- Clamps a clear dust cover on the end of a wire reel's axle; comes off by hand tool at every change of reel.
- Datum: the axle's centre line and the outside of the cover's floor.
- The cover is polycarbonate, 1.5 mm thick, 270 g. Its flat floor is 67 mm across, sunk 4 mm below the rest of its face.
- Behind the floor is a steel washer only 28 mm across.
- One M8 cap screw passes through into the axle.
- The cover shakes as the robot swings; dust and spatter around.
- 400 a year.

The cover is thin plastic with support behind only its middle. A small washer in front would let the floor flex and crack round the screw. This cap backs it almost to its edge: 64 mm across in a 67 mm recess, with 1.5 mm of play all round.

It is a plain disc turned from 6061-T6 bar, with a 9 mm hole for the M8 screw. At 6 mm thick it doesn't dish under the screw head, and it stands 2 mm out of the recess. The outer edge has a 2 mm chamfer for the hand, the inner one 0.5 mm so as not to mark the plastic.

CAD program (OpenSCAD, mm):

```openscad
// Spool cap.

$fn = 192;

SPINDLE_COLLAR = 64;    // diameter
CLEAR = 9;              // clearance hole for M8

CAP_THICK = 6;
BOTTOM_CHAMFER = 0.5;
TOP_CHAMFER = 2;

module spool_cap() {
    r = SPINDLE_COLLAR / 2;

    rotate_extrude()
        polygon([
            [CLEAR / 2, 0],
            [r - BOTTOM_CHAMFER, 0],
            [r, BOTTOM_CHAMFER],
            [r, CAP_THICK - TOP_CHAMFER],
            [r - TOP_CHAMFER, CAP_THICK],
            [CLEAR / 2, CAP_THICK]
        ]);
}

spool_cap();
```
